When a flooded thruster runs in reverse, up to 33 N pulls its 5 mm ground stainless shaft out of the motor, and this part must hold the shaft against the 11 mm flange of a plastic bush. It turns with the shaft at 3000 rpm in fresh water, inside a chamber 13 mm across and 9.9 mm long, measured from its bearing face. The fitter must be able to set 0.1 mm of end play at assembly and take the shaft out again for new bushes; twelve are made a year.

A circlip would need a groove in the shaft, and its place would fix the end play. A collar with a set screw can be set against a feeler gauge and released again.

It is 11 mm across, like the bush's flange, so the 33 N spread over some 55 mm², about 0.6 MPa. That leaves 1 mm all round in the chamber. The bore is reamed to 5.05 mm to slide on the ground shaft without wobble. The 3 mm wall gives an M3 thread six turns and takes a 3 mm long set screw almost flush, so it clears the chamber while it spins. At 7 mm long the thread sits in the middle of solid metal.

Stainless 316 suits the shaft and needs no coating on the rubbing face. The outer edges are broken by 0.4 mm.

The model, in OpenSCAD:

```openscad
// Shaft collar.

$fn = 96;

LEAD_IN = 0.4;
SHAFT_D = 5;
COLLAR_D = 11;
COLLAR_L = 7;
COLLAR_PLAY = 0.05;

// A ring with its outer edges broken.
module sleeve(d, bore, low, high, edge = LEAD_IN) {
    r = d / 2;
    rotate_extrude()
        polygon([
            [bore / 2, low], [r - edge, low], [r, low + edge],
            [r, high - edge], [r - edge, high], [bore / 2, high]
        ]);
}

difference() {
    sleeve(COLLAR_D, SHAFT_D + COLLAR_PLAY, 0, COLLAR_L);
    translate([0, 0, COLLAR_L / 2])
        rotate([90, 0, 90])
            cylinder(r = 3 / 2, h = COLLAR_D);
}
```
